The silicone outlet of a pool cleaner's pulsing tube holds a plug-in pipe, and this part has to keep the pipe from working out at four pulses a second, yet let a hand twist it out wet. It sits in a groove of 34 mm diameter, 6 mm wide, between soft shoulders of 37 mm; beneath it the rubber is 2.5 mm thick over a socket of 29 mm, and the pipe's bead, 29.6 mm across, rests just upstream of the groove. Everything must afterwards pass through a bore of 39.6 mm, and chlorinated water is all round it; 50,000 a year.

Rubber alone would stretch and let the bead go, so I back it with a stiff closed ring. The bore of 33.8 mm sits lightly on the 34 mm groove. When the bead is pushed or pulled past, only 2.1 mm is left between bead and ring for 2.5 mm of rubber, a squeeze of 16%. I expect that to hold against the pulsing and to give way to a wet twist; both are to be tried.

The outside is 38.6 mm, which leaves 1 mm on diameter in the 39.6 mm bore and a wall of 2.4 mm. The width of 6 mm fills the groove.

PP stands chlorine and moulds cheaply in a plain two-plate tool parted round the middle, so bore and outside taper by 0.1 mm each way from there. The bore's edges are eased so that the ring slides over the soft lip without cutting it.

CAD program (CadQuery, mm):

```python
"""Retaining ring."""

import cadquery as cq

RETAINER_BORE = 33.8
RETAINER_D = 38.6
RETAINER_WIDTH = 6


def turned(profile):
    """The solid of a profile of (diameter, height) points about Z."""
    return (
        cq.Workplane("XZ")
        .polyline([(d / 2, z) for d, z in profile])
        .close()
        .revolve(360, (0, 0), (0, 1))
    )


half = RETAINER_WIDTH / 2
result = turned(
    [
        (RETAINER_BORE + 0.8, 0),
        (RETAINER_D - 0.1, 0),
        (RETAINER_D, half),
        (RETAINER_D - 0.1, RETAINER_WIDTH),
        (RETAINER_BORE + 0.8, RETAINER_WIDTH),
        (RETAINER_BORE + 0.1, RETAINER_WIDTH - 0.4),
        (RETAINER_BORE, half),
        (RETAINER_BORE + 0.1, 0.4),
    ]
)
```
